Mains-carrying solder joints must be kept from the earthed steel tray of a power module. Measure from the tray's inner left wall, its floor and the module's front. The tray is 79.6 wide inside. The board lies 4.2 up, from x 2.2 to 77.7 and y 35 to 248, with leads 1.5 below it. Six 4.2 mm spacers pass at (7.2, 58), (72.7, 41), (7.2, 158), (72.7, 203), (12.2, 241) and (72.7, 241). On the right, threaded collars reach in to x 78.6, and M3 screw tips further to 77.2, at y 95 and 238, 10.2 up. Lead sleeves rest against the insulation there, up to 34.9. On the left a latch spring's underside is 29.2 up at y 44 to 49. An earth terminal ends at y 32.2. Quantity: 20,000 yearly.

Flame-retardant polycarbonate film, 0.4 thick, insulates and still holds a fold. One blank is cut on a steel-rule die and folded to a U with inside radii of 0.6. That leaves no seam under the board, and 2.3 mm of air between the film and the lead ends.

The U is 77.6 wide and 213 long. It starts 1.8 mm behind the earth terminal, which must touch bare steel. On the right it passes 0.1 inside the threaded collars.

The sides differ in height. The left one stops at 28.2, 1 mm under the latch spring. The right one goes up to 35.2, so that the lead sleeves lie against film over their whole height.

Six 5 mm holes let the spacers through with 0.4 all round, and two more in the right side pass the screw tips.

The model, in FreeCAD:

```python
"""Liner. x = 0 is the outside of the tray's left wall and z = 0 the underside of its floor, so x and z are 0.8 more than in the brief; y is the same."""

import math

import FreeCAD as App
import Part
from FreeCAD import Vector

T = 0.8  # sheet
SIDE_SCREW_Y, SIDE_SCREW_Z = (7, 95, 238), 11  # the screw at y 7 is in front of the liner
MOUNTS = [(8, 58), (73.5, 41), (8, 158), (73.5, 203), (13, 241), (73.5, 241)]
FILM, FILM_R, FILM_HOLE = 0.4, 0.6, 5
LINER_X, LINER_Y, LINER_H = (1.7, 79.3), (34, 247), (29, 36)

left, right = LINER_X
outer_r = FILM_R + FILM
bend_z = T + outer_r


def point(x, z):
    return Vector(x, LINER_Y[0], z)


def line(start, end):
    return Part.LineSegment(point(*start), point(*end)).toShape()


def bend(x, r, side):
    """Quarter circle about (x, bend_z) from wall to floor; side is -1 for left, 1 for right."""
    d = r * math.sqrt(0.5)
    return Part.Arc(
        point(x + side * r, bend_z),
        point(x + side * d, bend_z - d),
        point(x, bend_z - r),
    ).toShape()


profile = Part.Wire([
    line((left, LINER_H[0]), (left, bend_z)),
    bend(left + outer_r, outer_r, -1),
    line((left + outer_r, T), (right - outer_r, T)),
    bend(right - outer_r, outer_r, 1),
    line((right, bend_z), (right, LINER_H[1])),
    line((right, LINER_H[1]), (right - FILM, LINER_H[1])),
    line((right - FILM, LINER_H[1]), (right - FILM, bend_z)),
    bend(right - outer_r, FILM_R, 1),
    line((right - outer_r, T + FILM), (left + outer_r, T + FILM)),
    bend(left + outer_r, FILM_R, -1),
    line((left + FILM, bend_z), (left + FILM, LINER_H[0])),
    line((left + FILM, LINER_H[0]), (left, LINER_H[0])),
])
liner = Part.Face(profile).extrude(Vector(0, LINER_Y[1] - LINER_Y[0], 0))

mount_holes = [
    Part.makeCylinder(FILM_HOLE / 2, 4 * FILM, Vector(x, y, T - 2 * FILM))
    for x, y in MOUNTS
]
side_holes = [
    Part.makeCylinder(
        FILM_HOLE / 2, 4 * FILM, Vector(right - 2 * FILM, y, SIDE_SCREW_Z), Vector(1, 0, 0)
    )
    for y in SIDE_SCREW_Y[1:]
]

result = liner.cut(mount_holes + side_holes)
Part.show(result)
```
